Some users of a greased bearing stud never fit a grease fitting. They get a small closure instead, packed loose with each stud, to shut the empty hole for good.

- Hole: 4.76 mm diameter (3/16 inch) and 6.5 mm deep from the stud's end, in steel, with a 0.2 mm chamfer at the mouth. It narrows to a 4.5 mm duct below.
- The closure must start by hand, go in with light hammer blows on a punch, and hold by itself.
- It may not stand out of the hole, since a nut passes over the end.
- It keeps dust out and grease in; no grease gun acts on it.
- Indoors, lightly oiled, -20 to +80 °C.
- Quantity: 20,000 a year.

A solid pin would need a close tolerance to jam in a drilled hole without sticking halfway. A thin cup gives way instead, so its size matters less. I draw it from 0.3 mm DC01 strip, a soft steel made for drawing, and black oxide it.

The closed end goes in first. Its rounded edge of R0.9 finds the mouth by hand, and the wall above it starts at about 4.74 mm, 0.02 under the hole. The wall then opens to 4.85 mm at the rim. It begins to grip about 1.25 mm from the closed end and finishes 0.09 mm tight.

The taper also lets the cup leave its drawing punch. Inside, the bottom radius is 0.6 mm, twice the thickness, so that the strip draws without tearing.

At 3 mm high the cup sits wholly within the 6.5 mm hole, and its open side takes the punch.

The part in CadQuery (millimetres):

```python
"""Grease plug. Closed end down, on z = 0."""

import cadquery as cq

plug_nose_d, plug_rim_d, plug_h, plug_t, plug_r = 4.7, 4.85, 3, 0.3, 0.9

plug = (
    cq.Workplane(obj=cq.Solid.makeCone(plug_nose_d / 2, plug_rim_d / 2, plug_h))
    .faces("<Z")
    .edges()
    .fillet(plug_r)
    .faces(">Z")
    .shell(-plug_t)
)

result = plug
```
